A 200 W servo motor turns the roll joint of a robot's forearm through one pair of gears and a 50 to 1 strain wave reducer. This is the gear on the motor's shaft. Distances are from the motor's flange face, in mm.

- Shaft: 14 across, 30 long, with a 5 wide key from 4 to 29. The motor's pilot stands up to 3.
- Mating gear: 56 teeth, module 1, 20° pressure angle, 45 between shafts, its face from 12.5 to 22.5.
- Motor and pinion go in together, the pinion through a cast opening 44 across.
- Torque: 0.9 N m peak, reversing at every change of direction, up to 4,200 rpm.
- It runs in grease, and must not creep along the shaft.
- The motor is replaced in the field, so the pinion must come off and go on again.
- 400 a year.

At 45 mm between shafts, 56 teeth leave 34 for the pinion. It is 36 mm over the tips and passes the 44 mm opening with 4 mm all round.

It makes more turns than its mate, so the teeth must resist wear: 42CrMo4, hobbed and induction hardened. The face is 12 mm wide and overlaps the gear's 10 mm by 1 mm at each end, which forgives small errors in setting it on the shaft.

A press fit would hold best, but the motor must be exchangeable. So the 14 mm bore has a broached keyway, and a hub, 29 mm across and 8 mm long, carries an M4 set screw that bears on the key. The hub points toward the motor and ends 0.5 mm short of its pilot. Under the teeth, 6.4 mm of metal remains over the keyway.

The part in CadQuery (millimetres):

```python
"""Roll pinion. z = 0 is the end of the teeth away from the motor, 23.5 from its flange face; z runs toward the motor."""

import math
import cadquery as cq

LEAD = 0.5  # lead-in chamfers
SHAFT, KEY = 14, 5
PINION_TEETH = 34
SPUR_MODULE = 1


def radial(radius, degrees):
    return radius * math.cos(math.radians(degrees)), radius * math.sin(math.radians(degrees))


KEY_DEPTH = {3: (1.8, 1.4), 5: (3, 2.3), 6: (3.5, 2.8)}  # DIN 6885: in the shaft, in the hub
BACKLASH = 0.06
PINION_FACE = 12
PINION_LENGTH = 20
TIP_RADIUS = SPUR_MODULE * (PINION_TEETH + 2) / 2
HUB_RADIUS = 29 / 2
PINION_THREAD = 4
THREAD_Z = 16


def flank_angle(module, teeth, r, backlash):
    """Half the angle that a 20 degree involute tooth fills at radius r."""
    pitch = module * teeth / 2
    base = pitch * math.cos(math.radians(20))
    roll = [math.acos(min(base / at, 1)) for at in (pitch, r)]
    return math.degrees((math.pi * module / 2 - backlash) / (2 * pitch) + math.tan(roll[0]) - roll[0] - math.tan(roll[1]) + roll[1])


def tooth_spaces(teeth, face):
    """Involute tooth spaces to cut from the blank; a tooth points to +x."""
    radii = [SPUR_MODULE * (teeth / 2 + h) for h in (-1.25, -0.4, 0.4, 1.1)]
    half = [180 / teeth - flank_angle(SPUR_MODULE, teeth, r, BACKLASH) for r in radii]
    left, right = ([radial(r, side * a) for r, a in zip(radii, half)] for side in (-1, 1))
    space = (
        cq.Workplane("XY")
        .moveTo(*left[0])
        .spline(left[1:], includeCurrent=True)
        .lineTo(*right[-1])
        .spline(right[-2::-1], includeCurrent=True)
        .close()
        .extrude(face)
        .val()
    )
    return cq.Workplane("XY").polarArray(0, 180 / teeth, 360, teeth).eachpoint(lambda loc: space.moved(loc))


blank = (
    cq.Workplane("XZ")
    .polyline([
        (TIP_RADIUS - LEAD, 0),
        (TIP_RADIUS, LEAD),
        (TIP_RADIUS, PINION_FACE - LEAD),
        (TIP_RADIUS - LEAD, PINION_FACE),
        (HUB_RADIUS, PINION_FACE),
        (HUB_RADIUS, PINION_LENGTH - LEAD),
        (HUB_RADIUS - LEAD, PINION_LENGTH),
        (SHAFT / 2 + LEAD, PINION_LENGTH),
        (SHAFT / 2, PINION_LENGTH - LEAD),
        (SHAFT / 2, LEAD),
        (SHAFT / 2 + LEAD, 0),
    ])
    .close()
    .revolve(360, (0, 0, 0), (0, 1, 0))
)

# The keyway is broached toward +x, and the thread opens into it
keyway = cq.Workplane("XY").box(SHAFT / 2 + KEY_DEPTH[KEY][1], KEY, 200, centered=(False, True, True))
thread = cq.Workplane("YZ", origin=(0, 0, THREAD_Z)).circle(PINION_THREAD / 2).extrude(TIP_RADIUS)

result = blank.cut(tooth_spaces(PINION_TEETH, PINION_FACE)).cut(keyway).cut(thread)
```
